- Locks the stalk of a toy apple to its dome, from inside. A child turns it with two fingers, and it must stay locked.
- Datum: underside of the dome's collar, height 0. The collar is 8.2 across. Its opening, 6.4 by 3.6, lies in line with the stalk's bar and keeps the stalk from turning.
- The stalk's foot comes down through the collar. Below 0 it is a round shank 3.3 across; from -1.5 to -3.1 it is a bar 6.2 by 3.4. Two rounded ribs, radius 0.85, stand 0.2 proud of the bar's top, near its ends.
- About 7 mm is free under the collar.
- Pull on the stalk: 20 N.
- Yearly need: 50,000.

The bar has to pass through the key and then not come back, so the key is a plate with a slot of the bar's own shape, 6.4 by 3.6, and locks by a quarter turn. The bar then overlaps the slot by 1.3 at each end. A pull of 20 N reaches the key through the bar's two ribs, on about 1.4 mm². That is 14 MPa, which ABS bears.

The plate is 1.4 thick, which leaves 0.1 of room between collar and bar for moulding scatter. The bar's ribs cross that room and drop 0.1 into a shallow groove on the underside, and that click keeps the key from working loose. Two small stops under the plate meet the bar's flanks, so the child feels the end of the turn.

Two wings, 15.2 across and 3 deep, give the fingers a hold. The plate itself is an ellipse of 12 by 9.2, broad enough to reach past the collar's edge all round. Where the ribs push, it bridges the collar's opening, 3.6 wide. With 10 N in the middle that makes 10 × 3.6 / 4 = 9 N mm. The strip between the slot and the opening's end, 1.4 wide and 1.25 thick at the groove, would take this alone at 25 MPa, which ABS bears too.

CAD program (FreeCAD, mm):

```python
"""Stem key. Hangs under the collar; its slot lies across the stem's foot when locked."""

import math

import FreeCAD as App
import Part
from FreeCAD import Vector

RIGHT, LEFT = -1, 1
SIDES = RIGHT, LEFT
PLAY = 0.2  # running clearance
BLADE_W, BLADE_T, STEM_KEY_T = 6.2, 3.4, 1.4  # the stem's foot
STEM_RIB_R = 0.85
STEM_CLICK = 0.1


def pad(xs, ys, zs, radius=0):
    """A block, with its upright edges rounded if a radius is given."""
    size = [abs(b - a) for a, b in (xs, ys, zs)]
    block = Part.makeBox(*size, Vector(min(xs), min(ys), min(zs)))
    if radius:
        upright = [e for e in block.Edges if e.BoundBox.ZLength > size[2] / 2]
        block = block.makeFillet(radius, upright)
    return block


def rib(start, end, radius):
    """A round ridge or groove between two points."""
    along = Vector(*end) - Vector(*start)
    return Part.makeCylinder(radius, along.Length, Vector(*start), along)


def about(middle, width):
    """The two ends of a centred span."""
    return middle - width / 2, middle + width / 2


def two_flats(diameter, flats):
    r, y = diameter / 2, flats / 2
    x = math.sqrt(r**2 - y**2)
    section = [
        Part.LineSegment(Vector(-x, -y, 0), Vector(x, -y, 0)),
        Part.Arc(Vector(x, -y, 0), Vector(r, 0, 0), Vector(x, y, 0)),
        Part.LineSegment(Vector(x, y, 0), Vector(-x, y, 0)),
        Part.Arc(Vector(-x, y, 0), Vector(-r, 0, 0), Vector(-x, -y, 0)),
    ]
    return Part.Face(Part.Wire([s.toShape() for s in section]))


down = Vector(0, 0, -STEM_KEY_T)
outline = Part.Ellipse(Vector(0, 0, 0), 6, 4.6).toShape()
key = Part.Face(Part.Wire([outline])).extrude(down)
key = key.cut(two_flats(BLADE_W + PLAY, BLADE_T + PLAY).extrude(down))

pads = []
for side in SIDES:
    pads.append(pad((side * 4.2, side * 7.6), about(0, 1.4), (0, -3), 0.5))  # wings
    pads.append(pad(about(side * (BLADE_T / 2 + 0.6), 1), (side * 2.2, side * 3.4), (-STEM_KEY_T, -STEM_KEY_T - 1.2)))  # stops
key = key.multiFuse(pads).removeSplitter()

groove_z = STEM_CLICK - STEM_KEY_T - STEM_RIB_R
key = key.cut(rib((0, -3.2, groove_z), (0, 3.2, groove_z), STEM_RIB_R + 0.05))

result = key
Part.show(result)
```
